A soft-celled battery lies in a rigid box inside a combat robot and is thrown against the box's ends in every hit. A pad lines each end.
- Box inside: 148 mm long, 46 mm wide, 34 mm high.
- Battery: 137 mm long, 39 mm wide, 42 mm high, about 0.5 kg. It stands on a 1.5 mm floor pad and is lifted in and out between fights, so it needs a few millimetres of free length.
- Leads leave through an opening in one end wall: 22 mm wide, its middle 6 mm to one side of the box's centre line, open upward from 18 mm above the box's floor.
- Hits reach 200 g.
- Two a year, the same for both ends.

At 200 g the battery pushes on the end with about 1 kN, and its cells must not meet a hard wall. Foam spreads that force over the area it covers: 39 x 30 mm of the battery's end, less 22 x 13.5 mm at the notch, is about 870 mm², which makes 1.1 MPa. Soft foam is squeezed flat at that. The pads are therefore of a firm one: microcellular polyurethane, in a grade that keeps at least half its thickness under 1.1 MPa.

The length decides the thickness. Box and battery differ by 11 mm; two pads of 3 mm leave 5 mm free, so the pack goes in without dragging the pads off.

The pads alone do not make that free length safe in a fight. At 200 g the battery crosses the 5 mm and brings about 5 J to the pad; to stop it within 1.5 mm of foam takes over 4 kN, not 1 kN. So a loose block of the same foam, 5 mm thick, 39 mm wide and 40 mm high, is asked of the box's designer as a piece of its own. It is pushed down between battery and pad at the plain end before each fight, ahead of closing the straps, and drawn out before the pack is lifted. Standing on the floor pad, it rises 7.5 mm above the rim, where fingers can grip it. It holds the battery against the pad at the other end, so the leads there come out up to 5 mm further and need room for that outside the box.

The pad is 45 mm wide, 1 mm less than the box, and stands on its floor. It is 31.5 mm high, 2.5 mm below the rim, where it will not be caught as the pack is lifted. A notch matches the opening for the leads, 22 mm wide from 18 mm up, with rounded corners so that the foam does not tear there. The plain end gets the same pad. It is cut by laser from flat sheet.

CAD program (build123d, mm):

```python
"""End pad."""

from build123d import *

BOX_W = 46
BOX_H = 34
LEAD_NOTCH_Y, LEAD_NOTCH_W, LEAD_NOTCH_Z = -6, 22, 18  # its middle, its width, its height over the box's floor
PAD_T = 1.5
LINING_T = 3  # firm microcellular polyurethane; two pads leave 5 for the loose block
LINING_H = 30


def end_pad_blank():
    with BuildSketch() as sketch:
        RectangleRounded(BOX_W - 1, LINING_H + PAD_T, 2, align=(Align.CENTER, Align.MIN))
        with Locations((LEAD_NOTCH_Y, LEAD_NOTCH_Z)):
            RectangleRounded(LEAD_NOTCH_W, BOX_H, 3, align=(Align.CENTER, Align.MIN), mode=Mode.SUBTRACT)
    return sketch.sketch


blank = end_pad_blank()
thickness = LINING_T

with BuildPart() as part:
    extrude(blank, thickness)

result = part.part
```
